- Arm of a limit switch: carries the roller that a machine's dog pushes sideways. Its reach, shaft to roller, must be adjustable from 30 to 70 mm or more without taking anything off.
- Datum: shaft axis; y toward the roller.
- Hub: a saddle from y -5.8 to 14.4, with a land 13.8 wide between two cheeks 16.6 apart. The cheeks are to take the torque.
- M4 clamp screw at y 8.2, fixed in the hub.
- Clamp plate on top, front edge at y 14.5; two claws at y -4.9, one on each side of the centre line, hold the reach.
- Roller: 18 across, above the arm at the plate's level, on a steel pin with a 3 mm tail that is riveted over.
- 1.2 N m about the shaft; oil and coolant; clamped again and again. 200,000 a year.

Sliding under a fixed screw means a slot, and torque on two cheeks means side flanges. That is a stamped channel: 1 mm mild steel, 16.2 mm wide, with 2.2 mm flanges.

- The shortest reach is 24 mm, where the roller's edge is 0.5 mm ahead of the plate. The slot is 68 mm long, so the 4 mm screw allows 64 mm of slide and a longest reach of 88 mm.
- Serrations 1 mm apart and 0.23 mm deep cross both rails beside the slot. There are 54, which lets the claws hold up to a reach of 75 mm. Beyond that only friction holds.
- One stroke turns the flanges down and coins the serrations. Carbonitriding then hardens them against the claws, and nickel keeps off rust.
- The flanges stop 10 mm short of each end. The ends are flat, 13 mm wide and round, and the pin's 3.2 mm hole is at the centre of the front one.

The part in CadQuery (millimetres):

```python
"""Lever. Its top is z = 0."""

import cadquery as cq

CLAMP_Y, REACH = 8.2, 24
LEVER_L = 105
LEVER_W = 16.2
LEVER_T = 1
END_W = 13
FLANGE_H, FLANGE_END, LEVER_BEND = 2.2, 10, 0.5
LEVER_NOSE = REACH + END_W / 2
LEVER_MID = LEVER_NOSE - LEVER_L / 2
SLOT_W, SLOT_R, SLIDE = 5.4, 2, 64
SLOT_L, SLOT_MID = SLIDE + 4, CLAMP_Y - SLIDE / 2
TOOTH_PITCH, TOOTH_W, TOOTH_H, TEETH, CLAW_TOOTH = 1, 0.85, 0.23, 54, 2
CLAW_Y = -4.9
TOOTH_YS = [CLAW_Y + (CLAW_TOOTH - n) * TOOTH_PITCH for n in range(TEETH)]
RIVET_HOLE = 3.2


def channel(inset):
    """What the lever's outer face, or a face inset from it, wraps round."""
    return (
        cq.Workplane("XY", origin=(0, LEVER_MID, -FLANGE_H))
        .box(
            LEVER_W - 2 * inset,
            LEVER_L - 2 * FLANGE_END,
            FLANGE_H - inset,
            centered=(True, True, False),
        )
        .edges("|Y and >Z")
        .fillet(LEVER_BEND + LEVER_T - inset)
    )


def serrations():
    grooves = cq.Workplane("YZ", origin=(-LEVER_W / 2, 0, 0))
    for y in TOOTH_YS:
        grooves = grooves.polyline(
            [(y - TOOTH_W / 2, 0), (y, -TOOTH_H), (y + TOOTH_W / 2, 0)]
        ).close()
    return grooves.extrude(LEVER_W)


plate = (
    cq.Workplane("XY", origin=(0, LEVER_MID, 0))
    .slot2D(LEVER_L, END_W, 90)
    .extrude(-LEVER_T)
)
slot = (
    cq.Workplane("XY", origin=(0, SLOT_MID, 0))
    .rect(SLOT_W, SLOT_L)
    .extrude(-LEVER_T)
    .edges("|Z")
    .fillet(SLOT_R)
)
rivet_hole = (
    cq.Workplane("XY", origin=(0, REACH, 0))
    .circle(RIVET_HOLE / 2)
    .extrude(-LEVER_T)
)

lever = (
    channel(0)
    .cut(channel(LEVER_T))
    .union(plate)
    .cut(slot)
    .cut(rivet_hole)
    .cut(serrations())
)

result = lever
```
